- Keeps three motor leads, each 2.4 mm across, from chafing on the edge of a hole in an aluminium frame.
- The hole is 13 mm across, through a wall with a flat outside and a curved inside: 9.5 mm thick on the centre line, 9.8 mm at the sides.
- From the hole's centre, outside: free to a radius of 11 mm.
- Inside: windings 6.5 mm below the wall, and other parts 8 mm from the hole's centre, in front and behind.
- It goes in from outside by hand and must stay there while the leads are pulled through.
- About 85 °C, vibration, traces of oil. 8,000 a year.

It has to bend to go in and then stay put, so I mould it in nitrile as one ring with a collar and a barb.

- **Collar:** 17 mm across and 1.5 mm high. It stops on the flat outside.
- **Barb:** 14.6 mm across, 0.8 mm more than the hole on each side. It begins 10 mm below the flat, so it clears even the 9.8 mm wall and springs out behind it.
- **Nose:** it tapers to 11.8 mm, which finds the hole, and ends 12 mm down, well above the windings.
- **Bore:** 9.6 to 10 mm. Three 2.4 mm leads bunch to 2.155 × 2.4 = 5.2 mm, so they pass freely, and the thin wall can fold inwards as the barb goes through.

The part in CadQuery (millimetres):

```python
"""Lead bush."""

import cadquery as cq

FRAME_HALF = 89.5
REAR_REGISTER = 160
LEAD_HOLE_D = 13


def bush_section():
    """A collar on the land, and a barb that snaps behind the frame's wall."""
    r, wall = LEAD_HOLE_D / 2, FRAME_HALF - REAR_REGISTER / 2 + 0.5
    return [(r - 1.5, 1.5), (r + 2, 1.5), (r + 2, 0), (r, 0), (r, -wall), (r + 0.8, -wall), (r - 0.6, -wall - 2), (r - 1.7, -wall - 2)]


bush = cq.Workplane("XZ").polyline(bush_section()).close().revolve(360, (0, 0, 0), (0, 1, 0))

result = bush
```
